Behind a drone's 44 mm spinner, a plate must centre the spinner, carry the propeller's yoke and tighten a slit cone on the motor shaft. From the plate's rear face forward, the cone is 10.16 mm across at 0 and 8 mm at 9 mm, and goes on as an 8 mm shank; the yoke's flat back lies at 15 mm and is pressed on by a nut with about 1,250 N, and the spinner's open end, 42 mm in bore, starts at 1.5 mm. The motor behind needs air through the plate at about 13 mm radius, the torque is 0.61 N·m at up to 9,500 rpm, and the yearly number is 60.

Everything here has to run true about one axis, so the plate is turned from 6061. Hub, spigot and hole are cut in one chucking. Then the plate is turned round and its hub clocked true within 0.02 mm, for the rear face and the taper, which sets the axis on the shaft.

The taper matches the cone over the first 8.6 of its 9 mm. In front of it a plain 8.1 mm hole clears the shank. A 15 mm hub reaches forward to the yoke. Pressed with 1,250 N, at a mean radius of 5.8 mm and friction of 0.15, its end face passes 1.1 N·m, against 0.61 N·m needed.

The rim is 44 mm across and 1.5 mm thick, flush with the spinner. A spigot 41.9 mm across and 2 mm high centres the spinner's bore. Four 6 mm holes at 13 mm radius pass the motor's air, between hub and spigot edge, so they weaken neither.

The part in build123d (millimetres):

```python
"""Backplate."""

from build123d import *

CUT = Mode.SUBTRACT
FAR = 1200  # beyond any piece
LEAD_IN = 0.4
VENT_R, VENT_D = 13, 6  # four, for the motor's air
BACKPLATE_X, BACKPLATE_T, BACKPLATE_SPIGOT, HUB_D = 241, 1.5, (41.9, 2), 15
SPINNER_D = 44
COLLET_X = 240
COLLET_D = 8
COLLET_CONE = (10.4, 10)
YOKE_X = 260
YOKE = (58, 12, 8)


def about(middle, width):
    return middle - width / 2, middle + width / 2


def between(pair, share):
    return pair[0] + (pair[1] - pair[0]) * share


ALL = about(0, 2 * FAR)


def axis_of(*place):
    """The ends of the line that the one pair among x, y and z gives."""
    return [Vector(*(v[k] if isinstance(v, tuple) else v for v in place)) for k in (0, 1)]


def boss(d, x, y, z, mode=Mode.ADD):
    """A cylinder along the coordinate that is a pair."""
    start, end = axis_of(x, y, z)
    add(Solid.make_cylinder(d / 2, (end - start).length, Plane(start, z_dir=end - start)), mode=mode)


def bore(d, x, y, z, lead_in=0):
    """A hole along the coordinate that is a pair, chamfered where it starts."""
    boss(d, x, y, z, CUT)
    if lead_in:
        start, end = axis_of(x, y, z)
        add(Solid.make_cone(d / 2 + lead_in, d / 2, lead_in, Plane(start, z_dir=end - start)), mode=CUT)


def turned(profile, mode=Mode.ADD):
    """A profile of (radius, z) revolved about z."""
    with BuildSketch(Plane.XZ) as half:
        Polygon(*profile, align=None)
    revolve(half.sketch, Axis.Z, mode=mode)


def cross(radius):
    return [(radius, 0), (0, radius), (-radius, 0), (0, -radius)]


HUB_LENGTH = YOKE_X - YOKE[2] / 2 - BACKPLATE_X
SEAT_LENGTH = COLLET_X + COLLET_CONE[1] - BACKPLATE_X
BACKPLATE_OUTSIDE = [(SPINNER_D / 2, 0), (SPINNER_D / 2, BACKPLATE_T), (BACKPLATE_SPIGOT[0] / 2, BACKPLATE_T),
                     (BACKPLATE_SPIGOT[0] / 2, BACKPLATE_T + BACKPLATE_SPIGOT[1] - LEAD_IN), (BACKPLATE_SPIGOT[0] / 2 - LEAD_IN, BACKPLATE_T + BACKPLATE_SPIGOT[1]),
                     (HUB_D / 2, BACKPLATE_T + BACKPLATE_SPIGOT[1]), (HUB_D / 2, HUB_LENGTH)]
BACKPLATE_INSIDE = [(COLLET_D / 2, HUB_LENGTH), (COLLET_D / 2, SEAT_LENGTH), (between((COLLET_D, COLLET_CONE[0]), SEAT_LENGTH / COLLET_CONE[1]) / 2, 0)]

with BuildPart() as plate:
    turned(BACKPLATE_OUTSIDE + BACKPLATE_INSIDE)
    bore(COLLET_D + 0.1, 0, 0, ALL)
    with Locations(*cross(VENT_R)):
        bore(VENT_D, 0, 0, ALL)

result = plate.part
```
